The live terminal of a 1,200 V diode passes through its steel cap, and your part holds it there, insulates it and keeps the case gas-tight for 15 years.

Datum is the cap's top edge. The cap's bore is 7.6 mm, in steel growing 12 ppm/K. The terminal is a coaxial nickel-iron tube, 3.0 mm outside, growing 10 ppm/K, which ends 3.3 mm below the datum. Stay above that end, and no more than 0.5 mm above the datum.

The wire pulls on the tube with 45 N along the axis, and with 22 N sideways at 8 mm above the datum. Surface distance from tube to cap: at least 2.0 mm. Service is -40 to 150 °C in damp air. The cap and tube can go through a furnace before anything else is fitted. 300,000 a year.

Only glass or ceramic stays gas-tight that long, and glass bonds to both metals in one furnace pass. Soda-lime glass grows 9.2 ppm/K, close to the tube. The steel cap shrinks more than either and squeezes the joint as it cools, which suits glass.

It starts as a pressed ring with 0.1 mm of play to cap and tube, and melts onto both in a graphite jig at about 1000 °C. The shape shown is the fused one, with a small meniscus climbing 0.1 mm up the tube.

The full gap gives 2.3 mm of surface. The depth is 3 mm, nearly all the room there is. Pull then makes only 45 / (π × 3 × 3) = 1.6 MPa of shear. Sideways load matters more: it presses the tube on the glass with about 50 MPa at the edge. Glass carries that in compression, but the opposite side is to be tested.

The model, in CadQuery:

```python
"""Seal. The glass as fused, wetting cap and tube.

Heights count from the diode's seating face, 12.7 below the datum, the cap's top edge.
"""

import cadquery as cq

CAP_D = 8.4
CAP_TOP = 12.7
CAP_T = 0.4
CAP_BORE = CAP_D - 2 * CAP_T
SEAL_T = 3
MENISCUS = 0.2  # the molten glass climbs the tube
TUBE_D = 3

result = (
    cq.Workplane("XZ")
    .moveTo(TUBE_D / 2, CAP_TOP - SEAL_T)
    .lineTo(CAP_BORE / 2, CAP_TOP - SEAL_T)
    .lineTo(CAP_BORE / 2, CAP_TOP)
    .lineTo(TUBE_D / 2 + MENISCUS, CAP_TOP)
    .tangentArcPoint((TUBE_D / 2, CAP_TOP + MENISCUS / 2), relative=False)
    .close()
    .revolve(360, (0, 0, 0), (0, 1, 0))
)
```
